- Covers the outer side and part of the top of the front left track, so that hoses and feet stay out of it.
- Datum: floor level at the robot's middle; x forward, y outward from the centre plane, z up.
- Carried by three posts with M12 threads, ending at y 772: (x 424, z 220), (837, 255), (866, 130).
- The track fills y 515 to 765. Its top rises from z 306 at x 274 to z 399 at x 980.
- Guard and track rock together by ±15° about x 600, z 180. The hood's side stands still at y 505, from z 415 upward; from z 520 upward a cover on it stands out to y 559.
- Nothing may stand beyond y 800, as the robot may be 1600 wide at most.
- Mud, stones, knocks from kerbs; a person may step on it.
- 40 a year.

One folded sheet can cover both side and top, and at 40 a year it needs no tool of its own. I take 4 mm S235, laser-cut, because this piece meets kerbs and boots.

The lower face lies flat on the three posts, with its outside at y 776. Above them the sheet steps out to y 800, which opens the gap to the track to 31 mm. It then leans back to 786 at the crest. The step and the crest are folds along the guard's length, so they also stiffen it.

The top runs inward to y 570. That covers most of the belt's width and stays 65 mm outside the hood's side, which the guard rises past when the pod rocks, and 11 mm outside its cover. A sloping lip stiffens the top's forward edge. Three 13.5 mm holes leave room for the posts' welding error.

CAD program (FreeCAD, mm):

```python
"""Front left guard. Here x runs aft and y to the right, so the guard lies at negative x and y."""

from math import degrees, tan

import FreeCAD as App
import Part
from FreeCAD import Vector

SEAM = 0.05
CLEAR = {12: 13.5}
RIGHT = Vector(0, 1, 0)


def edges(face):
    return list(zip(face, face[1:] + face[:1]))


def normal(face):
    return sum((a.cross(b) for a, b in edges(face)), Vector()).normalize()


def shared(face, other):
    """The number of the edge that face shares with other, and whether both run the same way."""
    for k, (a, b) in enumerate(edges(face)):
        for c, d in edges(other):
            if min((a - c).Length + (b - d).Length, (a - d).Length + (b - c).Length) < 0.02:
                return k, (a - c).Length < 0.01
    return None


def inset(points, n, by):
    """Moves each edge of a polygon, which runs counterclockwise about n, inward by its own distance."""
    normals = [n.cross(b - a).normalize() for a, b in edges(points)]
    corners = []
    for k, p in enumerate(points):
        before, after = normals[k - 1], normals[k]
        across = after.cross(n)
        corners.append(p + (across * by[k - 1] + n.cross(before) * by[k]) * (1 / before.dot(across)))
    return corners


def polygon(points):
    return Part.Face(Part.makePolygon(points + points[:1]))


def folded(t, r, out, *faces, gap=SEAM):
    """Folded sheet, t thick with inner radius r. Faces are the corners of its outer skin, and out points away from the first.

    Each further face is bent up from the one before it.
    """
    skins = [list(face) for face in faces]
    if normal(skins[0]).dot(out) < 0:
        skins[0].reverse()
    for j, k in zip(range(len(skins)), range(1, len(skins))):
        if shared(skins[j], skins[k])[1]:
            skins[k].reverse()
    normals, flats, solids = [normal(s) for s in skins], [], []

    def corner(j, k):
        """The angle between two faces, and whether the skin is the outside of the bend."""
        a, b = edges(skins[j])[shared(skins[j], skins[k])[0]]
        return normals[j].getAngle(normals[k]), normals[k].dot(normals[j].cross(b - a)) < 0

    for j, skin in enumerate(skins):
        back = [gap] * len(skin)
        for k in (j - 1, j + 1):
            if 0 <= k < len(skins):
                angle, convex = corner(j, k)
                back[shared(skin, skins[k])[0]] = (t * convex + r) * tan(angle / 2)
        flats.append(inset(skin, normals[j], back))
        solids.append(polygon(flats[j]).extrude(normals[j] * -t))

    for k in range(1, len(skins)):
        j = k - 1
        a, b = edges(flats[j])[shared(skins[j], skins[k])[0]]
        c, d = edges(flats[k])[shared(skins[k], skins[j])[0]]
        angle, convex = corner(j, k)
        way, n = (b - a).normalize(), normals[j]
        # the bend is as long as the shorter of the two edges it joins
        a, b = a + way * max(0, (d - a).dot(way)), b + way * min(0, (c - b).dot(way))
        centre = a + n * (-r - t if convex else r)
        solids.append(polygon([a, b, b - n * t, a - n * t]).revolve(centre, n.cross(normals[k]).normalize(), degrees(angle)))
    return solids[0].multiFuse(solids[1:], 1e-4).removeSplitter()


GUARD_T, GUARD_RISE, GUARD_Y, BAND_Y, CREST_Y, FLANGE_Y = 4, 0.09, 776, 800, 786, 570
STEP_Z, BAND_Z, CREST_Z = 210, 243, 386
TOP, LIP = (143, 672), 45
POSTS = [(837, 255), (866, 130), (424, 220)]


def fold(x, y, z):
    return Vector(-x, y, z + GUARD_RISE * x)


def band(x, z):
    return Vector(-x, BAND_Y + (CREST_Y - BAND_Y) * (z - GUARD_RISE * x - BAND_Z) / (CREST_Z - BAND_Z), z)


def make_front_right_guard():
    step = [fold(x, GUARD_Y, STEP_Z) for x in (330, 873)]
    low = [fold(x, BAND_Y, BAND_Z) for x in (250, 866)]
    top = [fold(x, CREST_Y, CREST_Z) for x in TOP]
    edge = [fold(x, FLANGE_Y, CREST_Z) for x in TOP]
    tip = [Vector(-x, GUARD_Y, z) for x, z in [(923, 119), (736, 66)]]
    outer = [band(837, 351)]
    inner = [band(114, 314), band(109, 363)]
    lip = [fold(TOP[1] + LIP, y, CREST_Z - 30) for y in (FLANGE_Y, CREST_Y - 16)]

    sheet = folded(GUARD_T, GUARD_T, RIGHT,
                   [*step, *tip],
                   [*step, *low[::-1]],
                   [*low, *outer, *top[::-1], *inner[::-1]],
                   [*top, *edge[::-1]],
                   [top[1], edge[1], *lip])
    holes = [Part.makeCylinder(CLEAR[12] / 2, GUARD_T + 0.5, Vector(-x, GUARD_Y - GUARD_T, z), RIGHT) for x, z in POSTS]
    return sheet.cut(holes)


shape = make_front_right_guard()

result = shape.mirror(Vector(0, 0, 0), RIGHT)
Part.show(result)
```
